- A cabinet door on an outdoor machine is held shut by one M8 socket-head screw, which is drawn up against a rubber seal. The head is 13 mm across.
- This part lies between the screw's head and the door, and saves the door's white paint from the head and from slipping keys.
- The door's face is flat there. The screw is 68 mm from the door's nearest edge and passes a 9 mm hole.
- The part must stay on the door when the screw is taken right out.
- Rain, dust and muddy hands.
- Ten a year.

Each time the door is shut, the screw's head grinds on whatever lies under it. Paint would flake there and rust would follow, so the head gets a bare stainless plate to turn on.

At 2 mm thick it spreads the head's pressure and does not dish. The hole is 9 mm, the same as the door's, which leaves a 2 mm ring under the 13 mm head. The plate is 32 mm wide and 52 mm high. That covers 9.5 mm beside the head and 19.5 mm above and below it, where a key is likely to slip. Corners of 4 mm keep it from catching sleeves.

It has no fixing holes. Glue holds it to the flat door, so the paint is not pierced and the plate stays put when the screw is out. Laser cutting gives the finished piece in one step.

The part in build123d (millimetres):

```python
"""Lock escutcheon."""

import functools
from build123d import *

STAINLESS = "stainless steel 304"
BRUSHED = "stainless steel"
CLEAR = {3: 3.4, 4: 4.5, 5: 5.5, 6: 6.6, 8: 9, 10: 11, 12: 13.5, 14: 15.5}
SHIELD_T = 2


def piece(label=None, **facts):
    """Labels a piece for the parts list, with its function's name or the label, and builds it once."""
    def enter(make):
        built = functools.cache(make)
        built.label = label or make.__name__[5:].replace("_", " ").capitalize()
        built.facts = facts
        return built
    return enter


def made(material, finish, **facts):
    return piece(material=material, finish=finish, **facts)


def holes(d, *centres):
    with Locations(*centres):
        Circle(d / 2, mode=Mode.SUBTRACT)


@made(STAINLESS, BRUSHED)
def make_lock_escutcheon():
    with BuildPart() as part:
        with BuildSketch():
            RectangleRounded(32, 52, 4)
            holes(CLEAR[8], (0, 0))
        extrude(amount=SHIELD_T)
    return part.part


result = make_lock_escutcheon()
```
